- Job: the place on a mine truck's bumper where a dozer or another truck pushes it when it has broken down.
- Neighbour: the bumper, a steel box beam with a flat upright front face 520 mm high and 5,260 mm wide. Its wall is 20 mm thick, and its long edges are rounded to 40 mm. Datum: the middle of that face.
- The beam's top and bottom walls lie 260 mm above and below the datum, which is 1,540 mm above the ground.
- Beside the pad: a fire extinguisher stands 160 mm out from the face, from 1,645 mm to the truck's right of the datum and from 120 mm above it. The boarding platform with its folded ladder stands 1,230 mm out, from 1,650 mm to the left and from 440 mm above. High over the pad, from 5,400 mm above the datum, the trolley gear with its pantographs stands 2,900 mm out.
- Load: up to 610 kN straight back, when a laden truck is pushed up an 8% ramp. The pusher's blade may meet it a little high, low or skewed.
- Room: 300 mm to each side of the datum, 400 mm below it, and 150 mm out from the face.
- Environment: rocks, mud, blows from steel blades.
- Number: 50 a year.

The bumper's 20 mm wall would dent under a blade's edge, so the push needs a thick pad that spreads it. I flame cut the pad from 100 mm S355 plate and weld it flat on the bumper's face. S355 welds readily to the beam, and a plain plate needs no tooling.

The pad is 440 mm wide and 560 mm high. Its upper 440 x 380 mm alone would take 610 kN at under 4 MPa, so pressure is no concern; the thickness is there for stiffness and for hard blows.

The pad reaches up to 220 mm above the datum, where the beam's upper edge begins to round. A blade that meets the pad at its top edge puts the whole 610 kN on the front wall there. If the pad ended 80 mm lower, the strip of wall above it, 440 mm wide and 110 mm to the middle of the top wall, would bend for good at 2 x 440 x 345 x 20² / 4 / 110 = 276 kN. The wall beside the pad would have to carry the other 334 kN, more than the strip itself, so the wall would dent. At the pad's full height only 30 mm of strip is left, which holds 2 x 440 x 345 x 20² / 4 / 30 = 1,012 kN.

The lower end narrows to a round nose of 130 mm radius that reaches 80 mm below the bumper. The pad therefore bears right down to the beam's rounded lower edge, and part of the push passes through that edge into the bottom wall instead of bending the front one. The nose has no hole. If it had one of 125 mm at its centre, all but the lowest 12.5 mm would lie in front of the beam, so no shackle could pass it, though it would look like a place to tow from. It would also take 123 mm out of the 332 mm on which the pad bears where the beam's lower edge begins to round. The truck is towed by the lugs under the bumper.

A dozer's bare blade can't reach the pad. One that pushes 610 kN is over 4 m wide and 2 m high, and the pad stands out only 100 mm, so the blade meets the platform and the extinguisher first. The pusher must carry a bar fixed to its front, no wider than the pad, that reaches at least 1,300 mm beyond the foremost point of its blade. A pushing truck needs a longer one, so that nothing else on it meets this truck. If it has the same trolley gear, the two bumpers must stay more than 2 x 2,900 = 5,800 mm apart. A bar that reaches 5,900 mm beyond its bumper, with the pad's 100 mm, leaves 200 mm between the gear of the two. Neither bar comes with the truck. I ask the lead engineer to have both designed to these lengths, and to allow no push without them.

The model, in build123d:

```python
"""Push block. The origin lies on the bumper's face, 40 mm below the datum; y points up and z out from the face."""

import functools
import math
from build123d import *

KEEPER_OUT = 25
LINK_T = 100
SHOULDER = 8
PITCH = {4: 0.7, 12: 1.75, 20: 2.5, 24: 3, 36: 4}
TAP_DEPTH = 70
SHOULDER_SLOPE = math.tan(math.radians(31))  # a bearing's shoulder has the cone of the 118 degree boring tool, and is not faced flat
piece = functools.cache


def outline(points):
    """Edges of a closed outline, counter-clockwise: (x, y) is a corner, (x, y, r) an arc about that centre."""
    rings = [(Vector(p[0], p[1]), p[2] if len(p) > 2 else 0) for p in points]
    straights = []
    for (a, ra), (b, rb) in zip(rings, rings[1:] + rings[:1]):
        turn = math.atan2(b.Y - a.Y, b.X - a.X) - math.acos((ra - rb) / (b - a).length)
        out = Vector(math.cos(turn), math.sin(turn))
        straights.append((a + out * ra, b + out * rb))
    with BuildLine() as line:
        for (p, q), (onward, _) in zip(straights, straights[1:] + straights[:1]):
            Line(p, q)
            if (onward - q).length > 1e-6:
                TangentArc(q, onward, tangent=q - p)
    return line.edges()


def sketch(shape, holes=(), windows=()):
    """A face: a diameter or an outline, less round holes (x, y, d) and windows (outlines)."""
    cuts = [Face(Wire(outline(w))) for w in windows]
    with BuildSketch() as face:
        if isinstance(shape, list):
            make_face(outline(shape))
        else:
            Circle(shape / 2)
        for d in sorted({h[2] for h in holes}):
            with Locations(*[h[:2] for h in holes if h[2] == d]):
                Circle(d / 2, mode=Mode.SUBTRACT)
        if cuts:
            add(cuts, mode=Mode.SUBTRACT)
    return face.sketch


def noted(builder, **blank):
    """The piece, with a note of its blank and its worked holes for the shop."""
    part = builder.part
    part.blank = blank
    return part


def plate(shape, t, holes=(), taps=(), bores=(), windows=(), pins=(), seats=()):
    """A piece cut from plate, z = 0 to t. pins (x, y, size): a bore with a tapped keeper hole on its +x side.
    seats (x, y, d, depth): a bearing's seat from the top, with a shoulder under it. Thick plate is tapped from the top."""
    bores = [*bores, *((x, y, p.d) for x, y, p in pins)]
    taps = [*taps, *((x + p.d / 2 + KEEPER_OUT, y, 20) for x, y, p in pins)]
    deep = t > LINK_T
    with BuildPart() as part:
        extrude(sketch(shape, [*holes, *bores, *((x, y, d - 2 * SHOULDER) for x, y, d, _ in seats), *((x, y, d - PITCH[d] * deep) for x, y, d in taps)], windows), t, dir=(0, 0, 1))
        for x, y, d, depth in seats:
            drill((x, y, t), (0, 0, -1), d, depth)
            with Locations((x, y, t - depth)):
                Cone(d / 2 - SHOULDER - 1, d / 2, (SHOULDER + 1) * SHOULDER_SLOPE, align=(Align.CENTER, Align.CENTER, Align.MAX), mode=Mode.SUBTRACT)
        if deep and taps:
            with Locations(*[(x, y, t) for x, y, _ in taps]):
                Hole(taps[0][2] / 2, TAP_DEPTH)
    return noted(part, kind="plate", t=t, shape=shape, holes=holes, taps=taps, bores=bores, windows=windows, seats=seats)


def boss(foot, way, d, length, mode=Mode.ADD):
    """Feature: a round boss from foot along way."""
    extrude(Plane(foot, z_dir=way) * sketch(d), length, dir=way, mode=mode)


def drill(mouth, way, d, depth):
    boss(mouth, way, d, depth, Mode.SUBTRACT)


@piece
def make_push_block():
    """Bears on the beam's front from its upper rounded edge to its lower one; it has no hole, since no shackle could pass it."""
    return plate([(-220, 260), (-220, -120), (0, -170, 130), (220, -120), (220, 260)], 100)


result = make_push_block()
```
